Two bevel idlers of a rover's differential turn on one fixed shaft, rocking by 25 degrees in grease. Measured from the shaft's middle, the idlers' bronze bushes run from 20 to 50 mm on either side, with a 12.03 mm bore. The case walls have reamed 8 mm holes; their inner faces are at ±50.2 and they are 5 mm thick. At full load each idler pushes across the shaft with 1.45 kN, 20.8 mm from the middle, the two in opposite directions. Something has to stop the idlers from moving inward, but screw heads of the neighbouring gears leave only 16 mm round the centre. One shaft is made a year.

The opposed pushes make a couple of 1.45 kN × 41.6 mm = 60 N m, which the walls hold with 570 N each. Bending peaks under an idler at 570 N × 32 mm = 18 N m, or 108 MPa on a 12 mm journal. That is easy for 42CrMo4, bought quenched and tempered. It is nickel plated against rust.

I turn it from both ends of 15 mm drawn bar and leave the bar's own skin as a middle collar, 39.4 mm long. Its faces stop the bushes from moving inward, and its 7.5 mm radius clears the screw heads.

The journals are 11.98 mm, so they run with 0.05 mm of play. The ends step down to 7.98 mm for the walls. Their shoulders stand 100.3 mm apart, 0.1 less than the walls, so the case closes on its own faces and not on the pin.

The part in build123d (millimetres):

```python
"""Idler pin."""

from collections import namedtuple
from build123d import *

HANGING = (Align.CENTER, Align.CENTER, Align.MAX)
PITCH = {2: 0.4, 2.5: 0.45, 3: 0.5, 4: 0.7, 5: 0.8, 6: 1}  # ISO 261 coarse
LEAD_IN = 0.5
GAP = 0.3  # between cut, bent or printed pieces
END_PLAY = 0.1  # between machined faces that must not bear
SHEET = 2
HALF_W = 135
IN_W = HALF_W - SHEET
GEAR_TOE = 20
GEAR_BACK = 48
GEAR_BORE = 15
CARRIER_BEARING, PIVOT_BEARING = (15, 28, 7), (12, 28, 8)  # 6902 and 6001
SHAFT_D = 12
SHAFT_MID_D = 18
STUB_D = 6
PLATE_T = 12
CARRIER_X = 50
CARRIER_W = 100.4
CHEEK_X = IN_W - PLATE_T
SIDE_T = 5
IDLER_D = 12
IDLER_END = 8
IDLER_COLLAR = 15
ROCKER_X = (182, 200)
COLLAR_D = 32
COLLAR_END = 206
COLLAR_SPIGOT, COLLAR_L = 20, 25
COLLAR_START = COLLAR_END - COLLAR_L
TAPER, TAPER_END = 10, 203.5  # 1 in 10; drawn on with 15 kN, it holds 57 N m without play
NUT_D = 8
SHAFT_END, STUB_END = 215, 228
CupSet = namedtuple("CupSet", [
    "d", "width", "pcd",  # circular spline: outer diameter h7, width, bolt circle
    "boss", "bore", "boss_pcd",  # the flexspline's boss: diameter, bore H7, bolt circle
    "screws", "hole",  # on either bolt circle, class 12.9
    "length", "pitch_d",  # over all; of the teeth
    "hub", "hub_out", "shaft", "set_screw"])  # input hub: diameter, how far it stands out, bore H7, two set screws at 90 degrees
WHEEL_SET = CupSet(50, 6, 44, 23, 11, 17, 6, 3.5, 28.5, 35.56, 14.6, 4, 6, 3)  # size 14
STEER_SET = CupSet(30, 4, 25.5, 12.5, 5, 9, 6, 2.2, 22.1, 20.32, 8.3, 3.1, 3, 2)  # size 8
STEER_Z = (259, 271)
UNIT_D = 30
UNIT_FLANGE_T = 5
UNIT_GAP = 0.8
STEER_POCKET = 8
STEER_SPLINE_Z = (STEER_Z[0] + STEER_POCKET - STEER_SET.width, STEER_Z[0] + STEER_POCKET)
STEER_CUP_Z = STEER_SPLINE_Z[1] + STEER_SET.hub_out - STEER_SET.length
CUP_ROOM = 1
BEAM_X = (-59, 123)
BEAM_Z = (224, 236)
KINGPIN_D = 12
KINGPIN_PILOT = 1.4
KINGPIN_TIP = (2.8, 3.5)
THRUST_D = 26
THRUST_CAGE = 2
THRUST_WASHER = 1
THRUST_ROOM = 26.4
WEB_T, KINGPIN_BUSH, HOUSING_SPIGOT = 3.2, 14, 1.5
LOCK_NUT_H = 4
THRUST_H, BEAM_FLOOR = THRUST_CAGE + 2 * THRUST_WASHER, 6
WEB_Z = (BEAM_Z[1] + UNIT_GAP, BEAM_Z[1] + UNIT_GAP + WEB_T)
THRUST_Z = (WEB_Z[0] - THRUST_H, WEB_Z[1])  # where each bearing begins
LOCK_NUT_Z = THRUST_Z[0] - BEAM_FLOOR
KINGPIN_END, KINGPIN_HEAD_Z = LOCK_NUT_Z - LOCK_NUT_H - LEAD_IN, (THRUST_Z[1] + THRUST_H, STEER_CUP_Z - CUP_ROOM)
OUTER_T = 10
OUTER_X = BEAM_X[1] - OUTER_T
V_RING = (5, 7)
SENSOR_L = 16
LEG_BEARING = (10, 19, 5)
LEG_SEAT_DEPTH = 7
TREAD_W = 106
COVER_D = 180
EDGE = TREAD_W / 2
DRUM_D, DRUM_BORE, DRUM_WALL, DRUM_FLANGE = 176, 160, 2, 8
SPIGOT = 2
DISC_T = 2
TUBE_START = -EDGE - DISC_T - V_RING[1]
CONE_RIM, CONE_R, CONE_TIP, NOSE_D, NOSE_END = 3, 78, 88, 36, 96
CONE_FLOOR = (24, 81)
WHEEL_BEARING, AXLE_BEARING, NOSE_SEAL = (40, 52, 7), (15, 28, 7), (15, 24, 7)  # 6808 and 6902
GEARHEAD_D = 26
MOTOR_Z = (-110, -99, -45, -9)
MOTOR_BOSS = 13
TUBE_END = -6
TUBE_SPIGOT = (28, 3)
TUBE_COLLAR = 43
SLEEVE_D = 66
SLEEVE_END = 4
WAVE_Z = -3
CUP_BOSS_T = 3
SPLINE_D = WHEEL_SET.d
CUP_BOSS = WHEEL_SET.boss
CUP_BORE = WHEEL_SET.bore
SPLINE_Z = (WAVE_Z + WHEEL_SET.hub_out, WAVE_Z + WHEEL_SET.hub_out + WHEEL_SET.width)
CUP_END = WAVE_Z + WHEEL_SET.length
HUB_FLANGE, HUB_ROOM, HUB_FLOOR, HUB_SEAT, HUB_END = 14, 38, 33, 37, 46
AXLE_FLANGE, AXLE_COLLAR, AXLE_END = 35, 18, OUTER_X + LEG_SEAT_DEPTH
SQUARE_D = 14
SQUARE_L = 7
SENSOR_Z = OUTER_X - SENSOR_L
SQUARE_ROOM = 1  # between the axle's shoulder and the sensor
SQUARE_START, SQUARE_END = SENSOR_Z - SQUARE_ROOM, SENSOR_Z + SQUARE_L


def core_depth(hole):
    """How deep a blind hole is drilled."""
    return hole.depth + (3 * PITCH[hole.d] if hole.kind == "tap" else 0)


C = LEAD_IN
SLIP, CLOSE = 0.02, 0.01  # off the radius of a pilot, and of a seat that carries torque
PRESS, SLIDE = 0.003, 0.005  # on a ground bearing journal's radius, k5; off it, g6
SEAT_R, GEAR_SEAT_R, TUBE_R = SHAFT_D / 2 - CLOSE, GEAR_BORE / 2 - CLOSE, WHEEL_BEARING[0] / 2 - SLIP
AXLE_R, AXLE_END_R = (size[0] / 2 - SLIDE for size in (AXLE_BEARING, LEG_BEARING))
JOURNAL_R = [size[0] / 2 + PRESS for size in (CARRIER_BEARING, PIVOT_BEARING)]
JOURNALS = [(CARRIER_X + PLATE_T - CARRIER_BEARING[2], CARRIER_X + PLATE_T), (CHEEK_X - END_PLAY, CHEEK_X - END_PLAY + PIVOT_BEARING[2])]
TAPER_TIP_R, COLLAR_TIP_R = (SEAT_R - (z - COLLAR_START) / TAPER / 2 for z in (TAPER_END, COLLAR_END))
IDLER_HALF = [(IDLER_COLLAR / 2, GEAR_TOE - GAP, 0.3), (IDLER_D / 2 - CLOSE, GEAR_TOE - GAP), (IDLER_D / 2 - CLOSE, (CARRIER_W - END_PLAY) / 2, 0.2),
              (IDLER_END / 2 - CLOSE, (CARRIER_W - END_PLAY) / 2), (IDLER_END / 2 - CLOSE, CARRIER_W / 2 + SIDE_T, C)]
COLLAR_SECTION = ([(COLLAR_SPIGOT / 2 - SLIP, COLLAR_START, C), (COLLAR_SPIGOT / 2 - SLIP, ROCKER_X[1]), (COLLAR_D / 2, ROCKER_X[1], 0.3), (COLLAR_D / 2, COLLAR_END, 0.3)],
                  [(SEAT_R, COLLAR_START, C), (COLLAR_TIP_R, COLLAR_END)])
WHEEL_SEAT, AXLE_SEAT, LEG_SEAT = (size[1] - 0.02 for size in (WHEEL_BEARING, AXLE_BEARING, LEG_BEARING))  # N7
KINGPIN_R, KINGPIN_BUSH_Z = KINGPIN_D / 2 - CLOSE, (WEB_Z[0] + END_PLAY, WEB_Z[1] - END_PLAY)
KINGPIN_BUSH_FIT = 0.015  # on the radius: tight in the web, free on the kingpin; its bore is sized after pressing
HOUSING_BLANK = 44  # the flange as turned, before it is milled square
TURNED = {
    "Half shaft": ([(GEAR_SEAT_R, GEAR_TOE + C, C), (GEAR_SEAT_R, JOURNALS[0][0] - C), *[(JOURNAL_R[0], z) for z in JOURNALS[0]], (SHAFT_MID_D / 2 - SLIP, JOURNALS[0][1], 0.3),
                    (SHAFT_MID_D / 2 - SLIP, JOURNALS[1][0], 0.3), *[(JOURNAL_R[1], z) for z in JOURNALS[1]], (SEAT_R, JOURNALS[1][1] + C), (SEAT_R, COLLAR_START),
                    (TAPER_TIP_R, TAPER_END), (NUT_D / 2, TAPER_END), (NUT_D / 2, SHAFT_END, 0.7), (STUB_D / 2 - SLIP, SHAFT_END), (STUB_D / 2 - SLIP, STUB_END, C)], []),
    "Left rocker collar": COLLAR_SECTION,
    "Right rocker collar": COLLAR_SECTION,
    "Gear spacer": ([(SHAFT_MID_D / 2, GEAR_BACK, 0.3), (SHAFT_MID_D / 2, JOURNALS[0][0])], [(GEAR_BORE / 2 + 0.05, GEAR_BACK, 0.3), (GEAR_BORE / 2 + 0.05, JOURNALS[0][0])]),
    "Idler pin": ([*[(r, -z, *edge) for r, z, *edge in IDLER_HALF[::-1]], *IDLER_HALF], []),
    "Steering housing": ([(UNIT_D / 2, WEB_Z[0], C), (UNIT_D / 2, STEER_Z[0] - UNIT_FLANGE_T), (HOUSING_BLANK / 2, STEER_Z[0] - UNIT_FLANGE_T), (HOUSING_BLANK / 2, STEER_Z[0]),
                          (STEER_SET.d / 2 - CLOSE, STEER_Z[0]), (STEER_SET.d / 2 - CLOSE, STEER_Z[0] + HOUSING_SPIGOT, 0.3)],
                         [(KINGPIN_BUSH / 2, WEB_Z[0], 0.3), (KINGPIN_BUSH / 2, WEB_Z[1]), (THRUST_ROOM / 2, WEB_Z[1]), (THRUST_ROOM / 2, STEER_Z[0] + HOUSING_SPIGOT, C)]),
    "Kingpin": ([(KINGPIN_R, KINGPIN_END, 0.7), (KINGPIN_R, KINGPIN_HEAD_Z[0]), *[(THRUST_D / 2, z, 0.3) for z in KINGPIN_HEAD_Z], (STEER_SET.boss / 2, KINGPIN_HEAD_Z[1]),
                 (STEER_SET.boss / 2, STEER_CUP_Z), (STEER_SET.bore / 2 - CLOSE, STEER_CUP_Z), (STEER_SET.bore / 2 - CLOSE, STEER_CUP_Z + KINGPIN_PILOT, 0.3),
                 (KINGPIN_TIP[0] / 2, STEER_CUP_Z + KINGPIN_PILOT), (KINGPIN_TIP[0] / 2, STEER_CUP_Z + KINGPIN_TIP[1], C)], []),
    "Kingpin bush": tuple([(r + KINGPIN_BUSH_FIT, KINGPIN_BUSH_Z[0]), (r + KINGPIN_BUSH_FIT, KINGPIN_BUSH_Z[1], 0.3)] for r in (KINGPIN_BUSH / 2, KINGPIN_R)),
    "Motor tube": ([(TUBE_SPIGOT[0] / 2 - SLIP, TUBE_START - TUBE_SPIGOT[1], 0.3), (TUBE_SPIGOT[0] / 2 - SLIP, TUBE_START), (TUBE_R, TUBE_START, C),
                    (TUBE_R, WHEEL_BEARING[2] - EDGE + END_PLAY), (TUBE_COLLAR / 2, WHEEL_BEARING[2] - EDGE + END_PLAY, 0.3), (TUBE_COLLAR / 2, TUBE_END - WHEEL_BEARING[2], 0.3),
                    (TUBE_R, TUBE_END - WHEEL_BEARING[2]), (TUBE_R, TUBE_END, C)],
                   [(GEARHEAD_D / 2 + 0.1, TUBE_START - TUBE_SPIGOT[1], 0.3), (GEARHEAD_D / 2 + 0.1, MOTOR_Z[3]), (MOTOR_BOSS / 2, MOTOR_Z[3], 0.3), (MOTOR_BOSS / 2, TUBE_END)]),
    "Hub sleeve": ([(SLEEVE_D / 2 - SLIP, -EDGE, C), (SLEEVE_D / 2 - SLIP, SLEEVE_END, C)],
                   [(WHEEL_SEAT / 2, -EDGE, C), (WHEEL_SEAT / 2, TUBE_END), (SPLINE_D / 2, TUBE_END), (SPLINE_D / 2, SLEEVE_END, C)]),
    "Hub": ([(SLEEVE_D / 2, SLEEVE_END, C), (SLEEVE_D / 2, HUB_FLANGE, C), (SPLINE_D / 2, HUB_FLANGE), (SPLINE_D / 2, HUB_END, 5)],
            [(SPLINE_D / 2, SLEEVE_END, C), (SPLINE_D / 2, SPLINE_Z[1]), (HUB_ROOM / 2, SPLINE_Z[1], 0.3), (HUB_ROOM / 2, HUB_FLOOR), (AXLE_SEAT / 2, HUB_FLOOR, C),
             (AXLE_SEAT / 2, HUB_SEAT + AXLE_BEARING[2]), (NOSE_SEAL[1] / 2, HUB_SEAT + AXLE_BEARING[2]), (NOSE_SEAL[1] / 2, HUB_END)]),
    "Axle": ([(CUP_BORE / 2 - CLOSE, CUP_END - CUP_BOSS_T + C, C), (CUP_BORE / 2 - CLOSE, CUP_END), (CUP_BOSS / 2, CUP_END, 0.3), (CUP_BOSS / 2, AXLE_FLANGE, C),
              (AXLE_COLLAR / 2, AXLE_FLANGE), (AXLE_COLLAR / 2, HUB_SEAT), (AXLE_R, HUB_SEAT), (AXLE_R, SQUARE_START - 2),
              (SQUARE_D / 2, SQUARE_START), (SQUARE_D / 2, SQUARE_END, 0.3), (AXLE_END_R, SQUARE_END), (AXLE_END_R, AXLE_END, C)], []),
    "Drum": ([(DRUM_D / 2, -EDGE, C), (DRUM_D / 2, EDGE, C)],
             [(DRUM_BORE / 2, -EDGE, C), (DRUM_BORE / 2, DRUM_FLANGE - EDGE), (DRUM_D / 2 - DRUM_WALL, DRUM_FLANGE - EDGE),
              (DRUM_D / 2 - DRUM_WALL, EDGE - DRUM_FLANGE), (DRUM_BORE / 2, EDGE - DRUM_FLANGE), (DRUM_BORE / 2, EDGE, C)]),
    "Cone": ([(DRUM_BORE / 2 - 0.05, EDGE - SPIGOT, C), (DRUM_BORE / 2 - 0.05, EDGE), (COVER_D / 2, EDGE), (COVER_D / 2, EDGE + CONE_RIM, C),
              (CONE_R, EDGE + CONE_RIM), (NOSE_D / 2, CONE_TIP), (NOSE_D / 2, NOSE_END, C)],
             [(CONE_R - 1, EDGE - SPIGOT), (CONE_R - 1, EDGE + 1), CONE_FLOOR, (AXLE_SEAT / 2, CONE_FLOOR[1], C),
              (AXLE_SEAT / 2, CONE_TIP), (NOSE_SEAL[1] / 2, CONE_TIP), (NOSE_SEAL[1] / 2, NOSE_END, C)]),
}


def mouth(hole):
    return Plane(hole.at, z_dir=-Vector(hole.along)).location


def drill(holes):
    for hole in holes:
        with Locations(mouth(hole)):
            Cylinder(hole.d / 2, hole.depth, align=HANGING, mode=Mode.SUBTRACT)
            if hole.head:
                Cylinder(hole.head[0] / 2, hole.head[1], align=HANGING, mode=Mode.SUBTRACT)
            if not hole.through and hole.kind == "ream":
                with Locations((0, 0, -hole.depth)):  # the drill's point
                    Cone(0, hole.d / 2 - 0.1, 0.3 * (hole.d - 0.2), align=HANGING, mode=Mode.SUBTRACT)
            elif not hole.through:
                Cylinder((hole.d - PITCH[hole.d]) / 2, core_depth(hole), align=HANGING, mode=Mode.SUBTRACT)


def half_section(outside, inside=()):
    """The sketch to revolve about z; both lists run the same way along the axis."""
    points = [*outside, *(inside[::-1] if inside else [(0, outside[-1][1]), (0, outside[0][1])])]
    with BuildSketch(Plane.XZ) as sketch:
        with BuildLine():
            Polyline(*[p[:2] for p in points], close=True)
        make_face()
        for r, z, size in (p for p in points if len(p) == 3):
            chamfer(sketch.vertices().sort_by_distance((r, z, 0))[0], size)
    return sketch.sketch


name = "Idler pin"
holes = ()

with BuildPart() as piece:
    revolve(half_section(*TURNED[name]), Axis.Z)
    drill(holes)

result = piece.part
```
